Needed: the fixed core of a small outrunner motor, 6,000 a year. It carries the stator and bearings and bolts to a quadcopter's arm. Heights are from its underside.

- Two bearings, 4 x 9 x 4 mm, at heights 2.5 to 6.5 and 9.5 to 13.5 mm.
- Under the lower bearing, a screw head and a 5 mm washer turn with the shaft and reach down to 0.1 mm.
- Stator: bore 11.04 mm, 7 mm high, underside at 5.8 mm, bonded on. Its winding lies outside radius 7 mm and hangs down to 4.3 mm.
- The rotor turns outside radius 11.2 mm, above 4.8 mm.
- Four M3 screws from below reach 3.2 mm in, at radius 8 mm (45 and 225 degrees) and 9.5 mm (135 and 315 degrees).
- Torque 0.13 N m; thrust 13 N upward, which the shaft's end screw passes to the lower bearing.
- Damp and dust.

The bearings have to lie on one line, so the piece is turned, from 6061-T6 bar; the lobes are then milled.

A tube 11 mm across takes the stator outside and the bearings inside. The seats are 8.99 mm for a light press and leave a wall of 1 mm. Between them a web narrows the bore to 7.8 mm. The lower bearing enters from below and bears up against this web, so the 13 N of thrust goes into solid metal and not into the press fit.

The stator rests on a 13 mm flange. Its bond covers about 240 mm². The torque puts 24 N on it at the tube's surface, only 0.1 MPa.

Four lobes, 5.6 mm wide and 3.5 mm high, hold the threads. That height takes the whole 3.2 mm of screw and stays 0.8 mm below the winding. They end 12.3 mm from the axis and stay 1.3 mm below the rotor.

The part in CadQuery (millimetres):

```python
"""Motor base."""

import math
import cadquery as cq

MOUNT_RS = (8, 9.5)  # 16 x 19 motor cross
MOUNTS = [(MOUNT_RS[k % 2], 45 + 90 * k) for k in range(4)]
LOBE_H, LOBE_W, FLANGE_D = 3.5, 5.6, 13
TUBE_D, TUBE_H, WEB_D = 11, 13.5, 7.8
BEARING_W = 4
BEARING_ZS = (2.5, 9.5)
SEAT_D = 8.99
STATOR_Z = 5.8


def polar(r, angle):
    return r * math.cos(math.radians(angle)), r * math.sin(math.radians(angle))


def revolved(points):
    """A turned piece from its section (r, z), in the plane XZ."""
    return cq.Workplane("XZ").polyline(points).close().revolve(360, (0, 0, 0), (0, 1, 0))


def cross(width):
    """Four round-ended lobes over the mounting holes."""
    length = 2 * MOUNT_RS[1] + width
    lobes = cq.Workplane("XY").slot2D(length, width).extrude(LOBE_H)
    return lobes.union(cq.Workplane("XY").slot2D(length, width, 90).extrude(LOBE_H))


LEAD = 0.3  # lead-in of seats and spigots
BASE_TUBE = [(TUBE_D / 2 - LEAD, TUBE_H), (TUBE_D / 2, TUBE_H - LEAD), (TUBE_D / 2, STATOR_Z), (FLANGE_D / 2, STATOR_Z), (FLANGE_D / 2, LOBE_H)]
LOWER_SEAT = [(SEAT_D / 2 + LEAD, 0), (SEAT_D / 2, LEAD), (SEAT_D / 2, BEARING_ZS[0] + BEARING_W), (WEB_D / 2, BEARING_ZS[0] + BEARING_W)]
UPPER_SEAT = [(SEAT_D / 2 + LEAD, TUBE_H), (SEAT_D / 2, TUBE_H - LEAD), (SEAT_D / 2, BEARING_ZS[1]), (WEB_D / 2, BEARING_ZS[1])]


def base_flange():
    radius = FLANGE_D / 2 + 0.5
    return (
        cross(LOBE_W)
        .union(cq.Workplane("XY").circle(radius).extrude(LOBE_H))
        .edges("|Z")
        .filter(lambda e: abs(math.hypot(e.Center().x, e.Center().y) - radius) < 0.01)
        .fillet(2.2)
        .rotate((0, 0, 0), (0, 0, 1), 45)
    )


mount_holes = cq.Workplane("XY").pushPoints([polar(*m) for m in MOUNTS]).circle(1.5).extrude(LOBE_H)

result = (
    base_flange()
    .union(revolved([(0, TUBE_H), *BASE_TUBE, (0, LOBE_H)]))
    .cut(revolved([(0, 0), *LOWER_SEAT, *UPPER_SEAT[::-1], (0, TUBE_H)]))
    .cut(mount_holes)
)
```
